At the front of a robot's shoulder, the rim of a reducer flange lies open beside the link's hub, and chips collect in the step. Cover it there.

Datum: the hub's machined end face, on which the flange sits, and the hub's axis, with 0° at the front.
- The hub is 564 mm across. Outside 534 mm its cast rim stands 4 mm in front of the machined face.
- The flange is 530 mm across and stands 26 mm out from the hub's face.
- Two M5 threads, 8 deep, enter the hub's rim at ±22°, 13 mm behind the face.
- The column's side is 46 mm in front of the face, and the hub turns past it.
- A scale plate begins at +27.5°; an oil filler stands at −58°.

Coolant mist and chips, no load. It is seen from the front, so it should follow the hub. 400 a year.

The cover has to bridge from the hub's rim to the far edge of the flange, on a constant radius. A strip of S235, cut by laser and rolled to the hub's 564 mm, does that without any tool of its own.

It is 50 mm wide. Of that, 27 mm lie on the hub and its cast rim and take the screws, and 23 mm reach forward, 1 mm past the flange. The gap to the column is then 19 mm. Inside, the band stands 17 mm off the flange's rim.

It spans 54°, which stops half a degree short of the scale plate. The plate is 4 mm thick. Two 5.5 mm holes at ±22° lie 10 mm from the rear edge, near the ends of the strip, so neither end can lift. They are cut in the flat, before rolling. Paint in the link's colour finishes it.

The model, in CadQuery:

```python
"""Hub band. The z axis is the hub's and points to the column; z = 0 is the middle of the band's width, 2 mm in front of the hub's machined face."""

import cadquery as cq

CLEAR = {3: 3.4, 4: 4.5, 5: 5.5, 6: 6.6, 8: 9, 10: 11, 12: 13.5, 16: 17.5, 20: 22, 24: 26}
HUB_D = 564

HUB_BAND_SPAN = 54
HUB_BAND_THICK = 4
HUB_BAND_HOLES = (-22, 22)

band = (
    cq.Workplane("XZ")
    .moveTo(HUB_D / 2 + HUB_BAND_THICK / 2, 0)
    .rect(HUB_BAND_THICK, 50)
    .revolve(HUB_BAND_SPAN, (0, 0, 0), (0, 1, 0))
    .rotate((0, 0, 0), (0, 0, 1), -HUB_BAND_SPAN / 2)
)

hole = (
    cq.Workplane("YZ", origin=(HUB_D / 2 - 1, 0, -15))
    .circle(CLEAR[5] / 2)
    .extrude(HUB_BAND_THICK + 2)
)
for a in HUB_BAND_HOLES:
    band = band.cut(hole.rotate((0, 0, 0), (0, 0, 1), a))

result = band
```
